The main body of a small steering servo holds the motor, potentiometer, board and the gears' lower supports, amid vibration. Datum in mm: output axis and servo underside, x toward the motor, z up.
- Cover below z=5, top case above z=23: 40.5 x 20 outside, centred on x=10, walls 1.2; four 2 mm screws pass on 35.5 x 15.5.
- Motor, 17 across: x=19.8, face z=20.4, boss 5 x 1.2, M1.6 threads at y=±5.5. Its 3.84 pinion ends at z=24.8.
- First gear, 15.36 across: x=10.8, z=23.4–24.6, slides in sideways; its pin's 3 mm insert sits below z=23.
- Second gear: x=19.8, hollow 7.4 across from z=25.2 to 28.8; 1.5 mm pin from z=26.4.
- Output bearing: 6 mm bore, z=25–27.5, 125 N.
- Potentiometer: 9.5 square, z=17.6–21.6, 3 mm shaft, screws at y=±6.4.
- Board: z=7.3–8.1, x=−8.85–9.8.
- Grommet: 6.2 wide, to z=5.5.

30,000 a year.

So many seats in one piece call for moulding, and glass-filled nylon gives the stiffness that the shafts need. A 1.4 mm deck divides gears from electrics.

The motor pinion must reach the first gear underneath the second. I cover it with a hood, open on the first gear's side, whose roof carries a 4 mm post for the second gear's pin. At 6.8 mm across, the hood stands inside the 7.4 mm hollow with at least 0.3 mm all round.

The output bearing sits on a boss with a 3.3 mm hole, so that the potentiometer's shaft can pass up through it. A flat on the boss clears the first gear's teeth by about 0.27 mm.

Lips locate the top case, and are left out where the first gear slides in. Eight crush ribs on them stand 0.04 mm into its wall, which takes out the play. Below the deck, a square pocket keys the potentiometer and four ledges stop the board. Walls, ribs and pockets are drafted.

CAD program (FreeCAD, mm):

```python
"""Middle case."""

import math
import FreeCAD as App
import Part
from FreeCAD import Vector

CASE_L, CASE_W, CORNER_R = 40.5, 20, 0.8
CASE_X = 10  # the middle of the body, from the output axis
LEAD_END = CASE_X - CASE_L / 2
SEAM_Z, DECK_Z = 5, 23  # the two seams
SEAM_BREAK = 0.15  # chamfer on the upper rim of the middle case
DRAFT, SKIRT_DRAFT = 0.5, 2
EDGE_R = 0.4
WALL, ROOM_R, COLUMN_R = 1.2, 0.5, 2.1
SCREW_X, SCREW_Y = 35.5, 15.5  # pattern of the case screws
SCREW_CLEAR_D = 2.2
LIP_T = 0.9
DECK_LIP_H = 2
LIP_PLAY = 0.1
PILOT_RIB_R, PILOT_RIB_PRESS = 0.45, 0.04  # crush ribs on the deck's lips centre the top case and hold it on
PILOT_RIB_XS, PILOT_RIB_Y = (-2.5, 22.5), 3
DECK_T = 1.4
RIB_T = 1.2
UNDER_DECK_Z = DECK_Z - DECK_T
MOTOR_PINION, WHEEL_1 = (0.3, 10, 0.4), (0.3, 50, -0.4)
PINION_3, OUTPUT_WHEEL = (0.4, 14, 0.3), (0.4, 40, -0.3)
CENTRE_X = PINION_3[0] * (PINION_3[1] + OUTPUT_WHEEL[1]) / 2
MOTOR_X = CENTRE_X + WHEEL_1[0] * (MOTOR_PINION[1] + WHEEL_1[1]) / 2
END_PLAY, BREAK, LEAD_IN = 0.1, 0.1, 0.3
STACK_PLAY = 2 * END_PLAY  # what lies between two mouldings has the play of both
GEAR_2_Z = 25.2
BELL_H = 5.2
BELL_WEB = 1.6
PINION_2_PROUD = 0.2  # the short pin's top stands this much above the long pin's
PINION_2_Z = GEAR_2_Z + BELL_H - BELL_WEB
LONG_PIN_L, SHORT_PIN_L = 13.5, 8.5
INSERT_HOLE_D, INSERT_HOLE_L, INSERT_BOSS_D = 2.96, 1.8, 5.2
LONG_PIN_Z = DECK_Z - INSERT_HOLE_L
SHORT_PIN_Z = LONG_PIN_Z + LONG_PIN_L + PINION_2_PROUD - SHORT_PIN_L
TOWER_D, TOWER_FLAT, TOWER_ROOF_Z, TOWER_ROOF_T = 6.8, 1, 25.3, 1.1  # hood over the motor pinion
POST_D, POST_HOLE_D = 4, 1.52  # carries the pin of gear 2
POST_TOP_Z = PINION_2_Z - STACK_PLAY
BEARING_BORE = 6
BEARING_W = 2.5
OUTPUT_Z = 25
BEARING_SLIP = 0.01
RELIEF = 0.25
DECK_BOSS_D, DECK_BOSS_FLAT = 6.8, 2.85  # its flat lets wheel 1 pass
MOTOR_Z = 20.4
MOTOR_SCREW_Y = 5.5
MOTOR_SCREW_HOLE = 1.8
MOTOR_SPOT_D, MOTOR_SPOT_DEPTH = 3.5, 0.4  # under the screws' heads
MOTOR_HOLE_D, MOTOR_SEAT_D, MOTOR_SEAT_W = 5.1, 7.6, 4.8
PARTITION_X, PARTITION_Z = 10.55, 5.2
POT_W, POT_T, POT_PLAY, POT_WALL_H = 9.5, 4, 0.1, 2.4
POT_HOLE_D = 3.3
POT_SCREW_L = 4
POT_SCREW_Y = 6.4
POT_PILOT_D = 1.4
POT_BOSS_W = 3.6
POT_PROUD = 0.3  # over its bosses, so that the screws' heads bear on it
POT_Z = UNDER_DECK_Z - POT_T
BOARD_Z = 7.3
BOARD_T = 0.8
LEDGE_XS, LEDGE_OUT = (-3.6, 6), 1  # on either side of the way to the potentiometer's screws
GROMMET_W = 6.2
RIM_NOTCH = 0.5  # seats the grommet in the middle case
CASE_SCREWS = [(CASE_X + i * SCREW_X / 2, j * SCREW_Y / 2) for i in (-1, 1) for j in (-1, 1)]
RIB_INSET = WALL + PILOT_RIB_R - PILOT_RIB_PRESS
PILOT_RIBS = [(x, j * (CASE_W / 2 - RIB_INSET)) for x in PILOT_RIB_XS for j in (-1, 1)] + [(CASE_X + i * (CASE_L / 2 - RIB_INSET), j * PILOT_RIB_Y) for i in (-1, 1) for j in (-1, 1)]


def lean(height, angle=DRAFT):
    return height * math.tan(math.radians(angle))


def outline_wire(corners, z, inset=0.0):
    """A closed wire at z through square corners (x, y, radius), given counterclockwise."""
    bends = []
    for i, (x, y, radius) in enumerate(corners):
        last, following = corners[i - 1], corners[(i + 1) % len(corners)]
        before = Vector(x - last[0], y - last[1], 0).normalize()
        after = Vector(following[0] - x, following[1] - y, 0).normalize()
        turn = 1 if before.cross(after).z > 0 else -1
        point = Vector(x, y, z) + (after - before) * (turn * inset)
        if radius:
            radius -= turn * inset
        start, end = point - before * radius, point + after * radius
        middle = start + after * radius + (before - after) * (radius / math.sqrt(2))
        bends.append((radius, start, middle, end))
    edges = []
    for i, (radius, start, middle, end) in enumerate(bends):
        if radius:
            edges.append(Part.Arc(start, middle, end).toShape())
        next_start = bends[(i + 1) % len(bends)][1]
        if (next_start - end).Length > 1e-6:
            edges.append(Part.LineSegment(end, next_start).toShape())
    return Part.Wire(edges)


def drafted(corners, z, height, angle=DRAFT):
    """A prism from z, whose sides lean in by the draft; it hangs if the height is negative."""
    wires = [outline_wire(corners, z), outline_wire(corners, z + height, lean(abs(height), angle))]
    return Part.makeLoft(wires, True, True)


def drafted_disc(x, y, z, radius, height):
    """A round prism from z with the draft; it hangs if the height is negative."""
    h = abs(height)
    return Part.makeCone(radius, radius - lean(h), h, Vector(x, y, z), Vector(0, 0, math.copysign(1, height)))


def rectangle(x, y, length, width, radius=0):
    return [(x + i * length / 2, y + j * width / 2, radius) for i, j in ((-1, -1), (1, -1), (1, 1), (-1, 1))]


def room_outline(inset=0.0, corner_r=ROOM_R):
    """The inside of the walls, round the four screw columns."""
    radius = COLUMN_R + inset
    wall_x, wall_y = CASE_L / 2 - WALL - inset, CASE_W / 2 - WALL - inset
    column_x, column_y = SCREW_X / 2 - radius, SCREW_Y / 2 - radius
    corners = [
        (wall_x, -column_y, corner_r), (wall_x, column_y, corner_r), (column_x, column_y, radius),
        (column_x, wall_y, corner_r), (-column_x, wall_y, corner_r), (-column_x, column_y, radius),
        (-wall_x, column_y, corner_r), (-wall_x, -column_y, corner_r), (-column_x, -column_y, radius),
        (-column_x, -wall_y, corner_r), (column_x, -wall_y, corner_r), (column_x, -column_y, radius),
    ]
    return [(CASE_X + x, y, r) for x, y, r in corners]


def tip_d(gear):
    module, teeth, shift = gear
    return module * (teeth + 2 + 2 * shift)


def side_outline(points):
    """A closed outline of (x, z) points; for a turned piece, its half section."""
    return Part.Face(Part.makePolygon([Vector(x, 0, z) for x, z in points + points[:1]]))


def turned(points):
    return side_outline(points).revolve(Vector(0, 0, 0), Vector(0, 0, 1), 360)


def side_block(points, half_width):
    return side_outline(points).translated(Vector(0, -half_width, 0)).extrude(Vector(0, 2 * half_width, 0))


def countersunk_hole(x, z, radius, sink_r, depth):
    """A hole down from z with a 90 degree countersink."""
    down = Vector(0, 0, -1)
    hole = Part.makeCylinder(radius, depth, Vector(x, 0, z), down)
    return hole.fuse(Part.makeCone(sink_r, radius, sink_r - radius, Vector(x, 0, z), down))


def pilot_rib():
    """A round crush rib, with a cone that leads the top case on."""
    return turned([
        (0, 0), (PILOT_RIB_R, 0), (PILOT_RIB_R - lean(DECK_LIP_H), DECK_LIP_H - 2 * LEAD_IN), (PILOT_RIB_R / 2, DECK_LIP_H), (0, DECK_LIP_H),
    ])


def make_middle_case():
    # Walls and deck
    case = drafted(rectangle(CASE_X, 0, CASE_L, CASE_W, CORNER_R), SEAM_Z, DECK_Z - SEAM_Z)
    case = case.makeChamfer(SEAM_BREAK, [e for e in case.Edges if e.CenterOfMass.z > DECK_Z - 0.01])
    room = drafted(room_outline(), SEAM_Z, UNDER_DECK_Z - SEAM_Z)
    room = room.makeFillet(EDGE_R, [e for e in room.Edges if e.CenterOfMass.z > UNDER_DECK_Z - 0.01])
    case = case.cut(room)

    # Lips that locate the top case, open where gear 1 slides in
    lips = drafted(room_outline(LIP_PLAY), DECK_Z, DECK_LIP_H, SKIRT_DRAFT / 2)
    lips = lips.cut(drafted(room_outline(LIP_PLAY + LIP_T, 0), DECK_Z, DECK_LIP_H, -SKIRT_DRAFT / 2))
    gap = rectangle(CENTRE_X, 0, tip_d(WHEEL_1) + 2 * LEAD_IN, CASE_W)
    lips = lips.cut(drafted(gap, DECK_Z, DECK_LIP_H, -SKIRT_DRAFT / 2))
    ribs = [pilot_rib().translated(Vector(x, y, DECK_Z)) for x, y in PILOT_RIBS]
    case = case.fuse([lips] + ribs)

    # Boss for the lower bearing, with a flat toward wheel 1
    seat_r, top_z = (BEARING_BORE - BEARING_SLIP) / 2, OUTPUT_Z + BEARING_W - RELIEF
    boss = turned([
        (0, DECK_Z), (DECK_BOSS_D / 2 + lean(OUTPUT_Z - DECK_Z), DECK_Z), (DECK_BOSS_D / 2, OUTPUT_Z), (seat_r, OUTPUT_Z),
        (seat_r, top_z - LEAD_IN), (seat_r - 2 * BREAK, top_z), (0, top_z),
    ])
    flat = [(DECK_BOSS_FLAT, DECK_Z), (DECK_BOSS_D, DECK_Z), (DECK_BOSS_D, top_z), (DECK_BOSS_FLAT - lean(top_z - DECK_Z), top_z)]
    boss = boss.cut(side_block(flat, DECK_BOSS_D / 2))

    # Hood over the motor pinion, open toward gear 1, with the post for gear 2 on its roof
    hood_h = TOWER_ROOF_Z + TOWER_ROOF_T - DECK_Z
    hood = drafted_disc(MOTOR_X, 0, DECK_Z, TOWER_D / 2, hood_h)
    front_x = MOTOR_X - TOWER_FLAT
    front = [(MOTOR_X - TOWER_D, DECK_Z), (front_x, DECK_Z), (front_x + lean(hood_h), DECK_Z + hood_h), (MOTOR_X - TOWER_D, DECK_Z + hood_h)]
    hood = hood.cut(side_block(front, TOWER_D))
    post = drafted_disc(MOTOR_X, 0, TOWER_ROOF_Z, POST_D / 2, POST_TOP_Z - TOWER_ROOF_Z)
    case = case.fuse([boss, hood, post])

    # Under the deck: the motor's seat and partition, and the boss of the centre pin
    seat_h = MOTOR_Z - UNDER_DECK_Z
    case = case.fuse([
        drafted_disc(MOTOR_X, 0, UNDER_DECK_Z, MOTOR_SEAT_D / 2, seat_h),
        drafted(rectangle(MOTOR_X, 0, MOTOR_SEAT_W, 2 * MOTOR_SCREW_Y + MOTOR_SEAT_W, MOTOR_SEAT_W / 2), UNDER_DECK_Z, seat_h),
        drafted_disc(CENTRE_X, 0, UNDER_DECK_Z, INSERT_BOSS_D / 2, seat_h),
        drafted(rectangle((CENTRE_X + MOTOR_X) / 2, 0, MOTOR_X - CENTRE_X, RIB_T), UNDER_DECK_Z, seat_h),
        drafted(rectangle(PARTITION_X, 0, RIB_T, CASE_W - WALL), UNDER_DECK_Z, PARTITION_Z - UNDER_DECK_Z),
    ])

    # Square pocket for the potentiometer, with a screw boss on each side
    pot_out = POT_W + 2 * (POT_PLAY + LIP_T)
    case = case.fuse([
        drafted(rectangle(0, 0, pot_out, pot_out, CORNER_R), UNDER_DECK_Z, -POT_WALL_H),
        drafted(rectangle(0, 0, POT_BOSS_W, CASE_W - WALL), UNDER_DECK_Z, POT_PROUD - POT_T),
    ]).removeSplitter()
    case = case.cut(drafted(rectangle(0, 0, POT_W + 2 * POT_PLAY, POT_W + 2 * POT_PLAY), POT_Z, POT_T))
    case = case.cut([drafted_disc(0, j * POT_SCREW_Y, POT_Z, POT_PILOT_D / 2, POT_SCREW_L + 2 * LEAD_IN) for j in (-1, 1)])

    # Four ledges for the board
    ledge_y = CASE_W / 2 - WALL - LEDGE_OUT / 2
    case = case.fuse([
        drafted(rectangle(x, side * ledge_y, RIB_T, 2 * LEDGE_OUT), UNDER_DECK_Z, BOARD_Z + BOARD_T - UNDER_DECK_Z)
        for x in LEDGE_XS for side in (-1, 1)
    ]).removeSplitter()

    # Seat for the grommet
    case = case.cut(drafted(rectangle(LEAD_END + WALL / 2, 0, 2 * WALL, GROMMET_W), SEAM_Z, RIM_NOTCH))

    # Holes: potentiometer shaft, motor, insert, pin and screws
    case = case.cut(drafted_disc(0, 0, UNDER_DECK_Z, POT_HOLE_D / 2, top_z - UNDER_DECK_Z))
    case = case.cut(pinion_room())
    case = case.cut(countersunk_hole(CENTRE_X, DECK_Z, INSERT_HOLE_D / 2, INSERT_HOLE_D / 2 + RELIEF, INSERT_HOLE_L))
    for y in (-MOTOR_SCREW_Y, MOTOR_SCREW_Y):
        hole = Part.makeCylinder(MOTOR_SCREW_HOLE / 2, DECK_Z - MOTOR_Z, Vector(MOTOR_X, y, MOTOR_Z))
        spot = Part.makeCylinder(MOTOR_SPOT_D / 2, MOTOR_SPOT_DEPTH, Vector(MOTOR_X, y, DECK_Z - MOTOR_SPOT_DEPTH))
        case = case.cut(hole.fuse(spot))
    case = case.cut(countersunk_hole(MOTOR_X, POST_TOP_Z, POST_HOLE_D / 2, POST_HOLE_D / 2 + 2 * BREAK, POST_TOP_Z - SHORT_PIN_Z))
    half = (DECK_Z - SEAM_Z) / 2
    for z, height in ((SEAM_Z, half), (DECK_Z, -half)):
        case = case.cut([drafted_disc(x, y, z, SCREW_CLEAR_D / 2 + lean(half), height) for x, y in CASE_SCREWS])
    return case.removeSplitter()


def pinion_room():
    """The bore that centres the motor and goes on up under the hood's roof."""
    return drafted_disc(MOTOR_X, 0, MOTOR_Z, MOTOR_HOLE_D / 2, TOWER_ROOF_Z - MOTOR_Z)


result = make_middle_case()
Part.show(result)
```
